- Lower half of a toy puppy's chest. It carries the front legs and a gear case on which the rump swings. 100,000 a year, for indoor play.
- Datum: X rearward, Y from the middle, Z from the floor.
- The upper shell meets it at Z 53; ahead of X −36 the seam rises to Z 62.
- Gear case: four wings, underside Z 50.7, at X −18.5 and −4, Y ±17.6. Each has a 2.5 mm hole in a tapered seat, 4.45 mm wide at its mouth and 1 mm deep. Blind bosses of the upper shell start above, at Z 54.
- Front legs: 10 mm square stubs at X −28.5, Z 53, necked to 7.6 mm at Y ±15.3 to 17.4. The thighs are flat at Y ±22.7.
- A yoke swings 13.6° each way about X 3. It reaches forward to X −18 with its underside at Z 34.3. The crank pin that drives it ends at Z 33.7 and stays within 4.8 mm of X −11, Y 0.
- The rump's front, 37 mm wide, swings inside the rear opening.
- Load: 70 N down or sideways on a leg, at Z 15.

Both legs and gear case sit across the level seam, so this is an open tray drawn upright: a 1.6 mm ABS moulding.

Screws come from below through 5.2 mm wells. Their heads bear at Z 46.9, so a 16 mm screw reaches 8.9 mm past the start of the upper bosses. Each well ends in a boss with a tapered spigot 1 mm high, which centres the wing before the screw pulls.

A rib on each side enters the neck of the leg's stub and stops it from being drawn out. A sideways 70 N at the paw acts 38 mm below the stub, a moment of 2.7 N·m. Half of a flat shoulder pad at Y ±22.7 lets the thigh bear on the shell and keeps that moment from prising the seam.

Where the floor curves up at the sides of the yoke, it is relieved to Z 33.75, which leaves 0.55 mm. In the middle it lies lower and clears the crank pin. The rear edge is rounded by 1 mm, since the rump and small fingers pass it.

The model, in build123d:

```python
"""Lower chest."""

import math
from bisect import bisect
from functools import cache
from itertools import accumulate
from build123d import *

WALL = 1.6  # all shells
SEAM = 53  # height of the body's seam, the shoulders and the hips
SHOULDER_X = -28.5
CHEST = [(x, -w, w, low, high, (full, 2.55), mid) for x, w, low, high, full, mid in (
    (-46.8, 2.5, 59.5, 63.5, 2.2, 62), (-46.3, 10, 53, 66.6, 2.5, 62), (-44.8, 15.5, 47, 70.2, 2.6, 62), (-42, 19, 42, 73.3, 2.5, 60.6), (-39, 20.6, 38.3, 75.6, 2.6, 56.5),
    (-36, 21.5, 35.8, 77.4, 2.8, SEAM), (-30, 22.3, 33.3, 80.3, 2.8, SEAM), (-20, 22.6, 31.8, 82.5, 2.6, SEAM), (-11, 22.6, 31.6, 82.1, 2.3, SEAM), (-4, 22.4, 31.6, 79.2, 2.15, SEAM),
    (2, 22.3, 31.8, 77.4, 2.15, SEAM), (12, 22.3, 32.5, 76, 2.15, SEAM))]
CHEST_RIM, RIM_ROUND = [(-5, 90), (-3.2, 77.5), (3, 65), (6.6, SEAM), (5.3, 44), (-3.4, 33), (-4.4, 20)], 1  # its rear edge, seen from the side, which is rounded
CLEAR = 2.5
BOSS = 4.6
WELL = 5.2
WELL_WALL = 1.0
CHEST_SCREWS = [(x, way * 17.6) for x in (-18.5, -4) for way in (-1, 1)]
CHEST_SEAT = 46.9
SPIGOT, SPIGOT_H = 4, 1  # tapered ends of the bosses, which centre the gear case's wings
STUB = 10
STUB_GROOVE = 7.6
STUB_RIB = 1.9
STUB_Y = 15.4
FLANK, SHOULDER_PAD = {"front": 22.7, "hind": 22}, 15.4  # a thigh is flat where it lies on the flank; the front ones bear on pads, so that a side load does not prise the seam
GEAR_Z = 39.5  # underside of the lowest wheel
LID_Z = GEAR_Z + 11.2
YOKE_Z = 34.3


def section(x, y0, y1, z0, z1, above, below, mid, slope, side):
    """The outline across X at x. Both halves lean in from mid by slope, the draft; side keeps one of them."""
    y, half, edges = (y0 + y1) / 2, (y1 - y0) / 2, []
    for way, high, power in ((1, z1 - mid, above), (-1, z0 - mid, below)):
        if side == -way:
            edges.append(Edge.make_line((x, y0, mid), (x, y1, mid)))
            continue
        lean = min(slope * abs(high), 0.6 * half)
        turns = [k * math.pi / 200 for k in range(201)]
        rise = [abs(math.sin(t)) ** (2 / power) if 0 < k < 200 else 0 for k, t in enumerate(turns)]
        fine = [(y + (half - lean * r) * math.copysign(abs(math.cos(t)) ** (2 / power), math.cos(t)), mid + high * r) for t, r in zip(turns, rise)]
        run = [0, *accumulate(map(math.dist, fine, fine[1:]))]
        spots = [(bisect(run, s := run[-1] * k / 12) - 1, s) for k in range(1, 12)]
        points = [fine[0], *([a + (b - a) * (s - run[i]) / (run[i + 1] - run[i]) for a, b in zip(fine[i], fine[i + 1])] for i, s in spots), fine[-1]]
        ways = [Vector(0, -lean, end * high).normalized() * (run[-1] / 12) for end in (1, -1)]
        edges.append(Edge.make_spline([Vector(x, *p) for p in points], ways, parameters=list(range(13)), scale=False))
    return Wire(edges)


def even(rows, count, sizes=4):
    """Rows at even steps, on curves that pass through the given ones and never overshoot them."""
    steps = [math.hypot(b[0] - a[0], max(abs(v - u) for u, v in zip(a[1:1 + sizes], b[1:1 + sizes]))) for a, b in zip(rows, rows[1:])]
    rates = [[(v - u) / h for u, v in zip(a, b)] for a, b, h in zip(rows, rows[1:], steps)]
    slopes = [rates[0], *([2 * p * q / (p + q) if p * q > 0 else 0 for p, q in zip(a, b)] for a, b in zip(rates, rates[1:])), rates[-1]]
    out = []
    for i in range(count):
        s, k = i * sum(steps) / (count - 1), 0
        while k < len(steps) - 1 and s > steps[k]:
            s, k = s - steps[k], k + 1
        t, h = s / steps[k], steps[k]
        out.append([(1 + 2 * t) * (1 - t) ** 2 * a + t * (1 - t) ** 2 * h * p + t * t * (3 - 2 * t) * b + t * t * (t - 1) * h * q
                    for a, b, p, q in zip(rows[k], rows[k + 1], slopes[k], slopes[k + 1])])
    return out


def laid(rows, wall=0, count=20):
    """The rows of the outside, or of what lies a wall's thickness inside it."""
    rows = [(*r[:5], *(r[5] if isinstance(r[5], tuple) else (r[5], r[5])), r[6]) for r in rows]
    if wall:
        fine, inner = even(rows, 400), []
        first, last = fine[0][0], fine[-1][0]
        for r in fine[::7]:
            x = first + wall + (r[0] - first) * (1 - 2 * wall / (last - first))
            near = [(q, math.sqrt(max(wall ** 2 - (q[0] - x) ** 2, 0))) for q in fine if abs(q[0] - x) <= wall + 1e-9]
            here = min(fine, key=lambda q: abs(q[0] - x))
            y0, z0 = (max(q[i] + d for q, d in near) for i in (1, 3))
            y1, z1 = (min(q[i] - d for q, d in near) for i in (2, 4))
            if min(y1 - y0, 2 * (z1 - here[7]), 2 * (here[7] - z0)) > 1:
                inner.append((x, y0, y1, z0, z1, *here[5:]))
        rows = inner
    return even(rows, count)


def body(rows, wall=0, side=0, at=Plane.XY, count=20, draft=1.5):
    """A smooth solid through rows. With wall: the room inside it. side 1 or -1: what lies above or below the widest line."""
    rows = laid(rows, wall, count)
    near = [(rows[max(k - 1, 0)], rows[min(k + 1, len(rows) - 1)]) for k in range(len(rows))]
    rows = [(*r[:7], r[7] - side * bool(wall) * (0.4 + 0.5 * abs(b[7] - a[7]) / (b[0] - a[0]))) for r, (a, b) in zip(rows, near)]
    steep = [min(math.hypot(1, max(abs(b[1] - a[1]), abs(b[2] - a[2])) / (b[0] - a[0])), 4) for a, b in near]
    return Solid.make_loft([at * section(*r, math.tan(math.radians(draft)) * s, side) for r, s in zip(rows, steep)])


def spot(axis, p, level):
    """The point at p across an axis, and at level along it."""
    return Vector(*{"x": (level, *p), "y": (p[0], level, p[1]), "z": (*p, level)}[axis])


def peg(axis, p, start, end, d, draft=0.6):
    """A round post or hole along an axis: d across at start, and wider by its draft toward end."""
    way = spot(axis, p, end) - spot(axis, p, start)
    plane = Plane(spot(axis, p, start), z_dir=way)
    if not draft:
        return Solid.make_cylinder(d / 2, way.length, plane)
    return Solid.make_cone(d / 2, d / 2 + way.length * math.tan(math.radians(draft)), way.length, plane)


def spigot(p, base, way, play=0.0):
    """The tapered end of an upright boss, or with play its seat."""
    return peg("z", p, base + way * SPIGOT_H, base, SPIGOT + play, 10)


def slab(axis, corners, start, end, draft=0.0, round=0.0):
    """A polygon drawn along an axis: true to size at start, and narrower by its draft toward end."""
    wire = Wire.make_polygon([spot(axis, p, start) for p in corners])
    return drawn(wire.fillet_2d(round, wire.vertices()) if round else wire, spot(axis, (0, 0), end - start), draft)


def drawn(wire, way, draft):
    face = Face(wire)
    if face.normal_at().dot(way) < 0:
        face = Face(Wire([e.reversed() for e in wire.order_edges()[::-1]]))
    face = face if face.normal_at().dot(way) > 0 else -face
    return Solid.extrude_taper(face, way, draft) if draft else Solid.extrude(face, way)


def box(a0, a1, b0, b1):
    return [(a0, b0), (a1, b0), (a1, b1), (a0, b1)]


def clipped(shapes, by):
    """What lies of each shape inside another."""
    return [s for shape in shapes for s in (shape & by).solids()]


def screw_well(axis, p, seat, way, far):
    """A well that reaches a screw's seat from outside (way): its wall with the floor, and what is cored out of it."""
    floor = seat - way * 1.5
    return peg(axis, p, floor, far, WELL + 2 * WELL_WALL, 0.8), [peg(axis, p, seat, far + way, WELL), peg(axis, p, floor - way, seat + way, CLEAR, 0)]


def stub_seat(x, way, side):
    """The rib that grips a leg's stub in one shell, tied to the wall by two cheeks, and the notches in rib and wall."""
    y0, y1 = sorted((way * STUB_Y, way * (STUB_Y + STUB_RIB)))
    out0, out1 = sorted((way * (STUB_Y + STUB_RIB + 0.35), way * 30))
    half = STUB / 2 + 0.3
    rib = slab("z", box(x - half - 1.25, x + half + 1.25, *sorted((way * (STUB_Y - 0.2), way * 30))), SEAM + side * 26, SEAM + side * 0.2, 0.55)
    rib -= slab("z", box(x - half, x + half, *sorted((way * (STUB_Y + STUB_RIB - 0.05), way * 32))), SEAM, SEAM + side * 27, 0.55)
    notch = lambda w, a, b: slab("y", [(x - w - 0.08, SEAM - side), (x + w + 0.08, SEAM - side), (x + w, SEAM + side * (STUB / 2 + 0.05)), (x - w, SEAM + side * (STUB / 2 + 0.05))], a, b)
    return rib, [notch(STUB_GROOVE / 2 + 0.04, y0 - 1, y1 + 1), notch(STUB / 2 + 0.05, out0, out1)]


def behind_chest():
    """All that lies behind the chest's rear edge."""
    top, a, b, c, d, e, low = (spot("y", p, -40) for p in CHEST_RIM)
    edges = [Edge.make_line(top, a), Edge.make_spline([a, b, c], [(0.45, 0, -1), (0.03, 0, -1)]), Edge.make_spline([c, d, e], [(-0.03, 0, -1), (-1, 0, -0.9)]),
             *Wire.make_polygon([e, low, (60, -40, low.Z), (60, -40, top.Z), top], close=False).edges()]
    return Solid.extrude(Face(Wire(edges)), (0, 80, 0))


def shoulder_pad(way, side):
    """One shell's half of the flat on which a front thigh bears."""
    y = FLANK["front"]
    pad = peg("y", (SHOULDER_X, SEAM), way * (y + 0.1), way * (y - 3), SHOULDER_PAD, 45) & slab("z", box(SHOULDER_X - STUB / 2 - 1.3, 0, -y, y), SEAM, SEAM + side * 15, 0.55)
    return pad & body(CHEST, side=side).moved(Pos(0, way * 4, side * 0.03))


@cache
def chest_half(side):
    """The outside of a chest shell, with its rear edge rounded."""
    half = body(CHEST, side=side) - behind_chest()
    skin = half.faces().sort_by(SortBy.AREA)[-1]
    return half.fillet(RIM_ROUND, [e for e in skin.edges() if e.bounding_box().min.X > CHEST_RIM[0][0]])


def chest_wells():
    return [screw_well("z", p, CHEST_SEAT, -1, 28) for p in CHEST_SCREWS]


@cache
def make_lower_chest():
    seats = [stub_seat(SHOULDER_X, way, -1) for way in (-1, 1)]
    inside = [*(wall for wall, _ in chest_wells()), *(peg("z", p, LID_Z, CHEST_SEAT + 0.6, BOSS + 0.5) for p in CHEST_SCREWS), *(spigot(p, LID_Z, 1) for p in CHEST_SCREWS),
              *(rib for rib, _ in seats)]
    with BuildPart() as shell:
        add([chest_half(-1), shoulder_pad(-1, -1), shoulder_pad(1, -1)])
        add(body(CHEST, WALL, -1), mode=Mode.SUBTRACT)
        add(clipped(inside, body(CHEST, WALL / 2)))
        add([behind_chest(), *(cuts[0] for _, cuts in chest_wells()), *(peg("z", p, CHEST_SEAT - 0.5, SEAM, CLEAR) for p in CHEST_SCREWS)], mode=Mode.SUBTRACT)
        add(slab("z", [(-19, -8.5), (-12, -8.5), (-3, -6.5), (-3, 6.5), (-12, 8.5), (-19, 8.5)], YOKE_Z + 2, YOKE_Z - 0.55, 1), mode=Mode.SUBTRACT)  # room for the yoke's swing
        add([cut for _, cuts in seats for cut in cuts], mode=Mode.SUBTRACT)
    return shell.part


result = make_lower_chest()
```
